- Job: keep 66 needle rollers apart and parallel between a shaft and a free-running gear, and hold them in place before fitting. It carries no bearing load.
- Datum: the shaft's axis and the middle of the cage's width.
- Needles: 2.5 mm across, 15.7 mm long, flat-ended. Two rows in line, centred 8.75 mm either side of the middle, on a 43.5 mm pitch circle. Each row has 33 at 10.5°, which leaves 24° between the first and the last.
- Each needle is pressed in from outside, must then spin freely, and may fall neither out nor in.
- Journal 41 mm, gear bore 46 mm; touch neither. Abutments 37.8 mm apart.
- Must pass a 42.3 mm spline on its way to the journal and spring back.
- Must not hook into others in a box.
- Turns at up to 3,200 rpm in gear oil, -40 to 120 °C.
- 500,000 a year.

A closed ring would have to stretch by about 2% to pass the spline, so I use the 24° gap for a spring. Two slots from opposite faces leave a strap 30 mm long and 0.8 mm thick, 1.1 mm at its roots. It lets the ring open, and keeps the ends tied, so that two cages cannot link as open rings do.

PA6-GF30, moulded in one shot, gives spring, strap and pockets together. The cage is 45.3 mm outside, 41.5 mm in the bore and 37.3 mm wide, clear of shaft and gear, with 0.5 mm of float between the abutments.

Guide faces 2.65 mm apart leave each needle 0.15 mm of play. Below them, 30° seats stop it falling inward. Above, two lips narrow the mouth to 2.3 mm over the middle 4 mm, where the bar can bend aside, and fade out toward the rings. The mould's radial cores must close to pass these lips.

Grooves along the bars carry oil, and a cone at each end leads the gear on.

The model, in CadQuery:

```python
"""Cage. The mould's cores are cut to a cage whose outside and pocket walls stand a little over size."""

import math
import cadquery as cq

JOURNAL_D = 41  # the gearbox's shaft
NEEDLE_D = 2.5  # ISO 3096, flat ends
NEEDLE_L = 15.7  # within the standard's 15.8 h13
PER_ROW = 33
PITCH_ANGLE = 10.5  # what is left of the circle goes to the split
PITCH_R = (JOURNAL_D + NEEDLE_D) / 2
WIDTH = 37.3  # still free at 120 C in the 37.8 H11 between the abutments
OUTER_D = 45.3
BORE_D = 41.5  # at the centre ring
BORE_DRAFT = 0.6  # from the centre ring to each face
BORE_CHAMFER = 0.2
CENTRE_RING = 1.4
LEAD_IN = 0.5  # drop of the cone on each end ring, over which the gear slides on
BORE_AT_FACE = BORE_D + WIDTH * math.tan(math.radians(BORE_DRAFT))
POCKET_W = NEEDLE_D + 0.15  # between the guide faces
POCKET_L = NEEDLE_L + 0.4
GUIDE_H = 0.7  # astride the pitch circle
SEAT_ANGLE = 30  # of the seat and the lips' undersides to the radius
MOUTH = 2.3  # between the lips: the mould's core closes to pass them, and the needle snaps in
LIP_L = 4  # at mid-length, where the bar can bend aside; from there a lip fades out toward the rings
ROW_Z = (CENTRE_RING + POCKET_L) / 2
SHOULDER_Z = ROW_Z + POCKET_L / 2  # pockets and grooves end here, and the cones begin
GROOVE_W = 0.9
GROOVE_DEPTH = 0.4
GROOVE_FLANK = 60
SEAM_W = 0.1
SEAM_DEPTH = 0.05
SEAM_L = 1.1
CONE_ANGLE = math.degrees(math.atan2(LEAD_IN, WIDTH / 2 - SHOULDER_Z))
SPLIT_W = 3.8  # between the end bars; the strap's heads meet them, and stop the ends, after 1.5 of closing
STRAP_L = 30
STRAP_T = 0.8
STRAP_ROOT_T = 1.1
SWELL_W = 1.8  # the melt meets in the swelling, where the strap bends least
SWELL_L = 7
SWELL_R = 5
SLOT_END_R = 0.55
TIP_W = 1  # chamfer on both corners of a slot's mouth
TIP_L = 0.5
FIRST_POCKET = 180 - PITCH_ANGLE * (PER_ROW - 1) / 2
POCKET_ANGLES = [FIRST_POCKET + PITCH_ANGLE * i for i in range(PER_ROW)]
BAR_ANGLES = [FIRST_POCKET + PITCH_ANGLE * (i - 0.5) for i in range(PER_ROW + 1)]


def around(angles, tool):
    """Copies of a tool about the cage's axis."""
    return cq.Workplane("XY").newObject(
        [tool.val().moved(cq.Location((0, 0, 0), (0, 0, 1), a)) for a in angles]
    )


def pocket(over):
    """The room for one needle, with its mouth toward +X."""
    r, guide, wall, lip, end = NEEDLE_D / 2, GUIDE_H / 2, POCKET_W / 2 - over, MOUTH / 2 - over, POCKET_L / 2 - over
    slope = math.tan(math.radians(SEAT_ANGLE))
    crest = guide + (wall - lip) / slope
    room = (
        cq.Workplane("XY")
        .polyline([(r, 0), (r, wall), (crest + wall - lip, wall), (crest, lip), (guide, wall),
                   (-guide, wall), (-r, wall - (r - guide) * slope), (-r, 0)])
        .mirrorX()
        .extrude(end, both=True)
    )

    # Run-outs of the lips
    run_out = (
        cq.Workplane("YZ")
        .polyline([(lip, LIP_L / 2), (wall, end), (-wall, end), (-lip, LIP_L / 2)])
        .close()
        .extrude(r)
    )
    return room.union(run_out).union(run_out.mirror("XY"))


over = 0

face, outer, bore, bore_at_face = WIDTH / 2, OUTER_D / 2 + over, BORE_D / 2, BORE_AT_FACE / 2
chamfer_x = bore_at_face - BORE_CHAMFER * math.sin(math.radians(BORE_DRAFT))
chamfer_z = face - BORE_CHAMFER * math.cos(math.radians(BORE_DRAFT))
cage = (
    cq.Workplane("XZ")
    .polyline([(bore, 0), (chamfer_x, chamfer_z), (bore_at_face + BORE_CHAMFER, face),
               (outer - LEAD_IN, face), (outer, SHOULDER_Z),
               (outer, -SHOULDER_Z), (outer - LEAD_IN, -face),
               (bore_at_face + BORE_CHAMFER, -face), (chamfer_x, -chamfer_z)])
    .close()
    .revolve(360, (0, 0, 0), (0, 1, 0))
)

# Pockets, in two rows
room = pocket(over)
for z in (ROW_Z, -ROW_Z):
    cage = cage.cut(around(POCKET_ANGLES, room.translate((PITCH_R, 0, z))))

# Grooves, from end ring to end ring
floor = GROOVE_W / 2 - GROOVE_DEPTH / math.tan(math.radians(GROOVE_FLANK))
groove = (
    cq.Workplane("XY")
    .polyline([(outer, -GROOVE_W / 2), (outer, GROOVE_W / 2),
               (outer - GROOVE_DEPTH, floor), (outer - GROOVE_DEPTH, -floor)])
    .close()
    .extrude(SHOULDER_Z, both=True)
)
cage = cage.cut(around(BAR_ANGLES, groove))

# Seams on both cones
seam = (
    cq.Workplane("XY")
    .box(2 * SEAM_DEPTH, SEAM_W, SEAM_L, centered=(True, True, False))
    .rotate((0, 0, 0), (0, 1, 0), -CONE_ANGLE)
    .translate((outer, 0, SHOULDER_Z))
)
cage = cage.cut(around(BAR_ANGLES, seam)).cut(around(BAR_ANGLES, seam.mirror("XY")))

# One slot of the split, and the same turned end for end
bar, flank, root = -SPLIT_W / 2, -STRAP_T / 2, STRAP_L / 2
slot = (
    cq.Workplane("YZ")
    .polyline([(bar - TIP_W, -face), (bar, TIP_L - face), (bar, root),
               (STRAP_T / 2 - STRAP_ROOT_T, root), (flank, SWELL_L / 2), (-SWELL_W / 2, 0),
               (flank, -SWELL_L / 2), (flank, TIP_L - face), (flank + TIP_W, -face)])
    .close()
    .extrude(OUTER_D)
    .edges("|X").edges(">Z").fillet(SLOT_END_R)
    .edges("|X").filter(lambda e: abs(e.Center().z) < SWELL_L).fillet(SWELL_R)
)
cage = cage.cut(slot).cut(slot.rotate((0, 0, 0), (1, 0, 0), 180))

result = cage
```
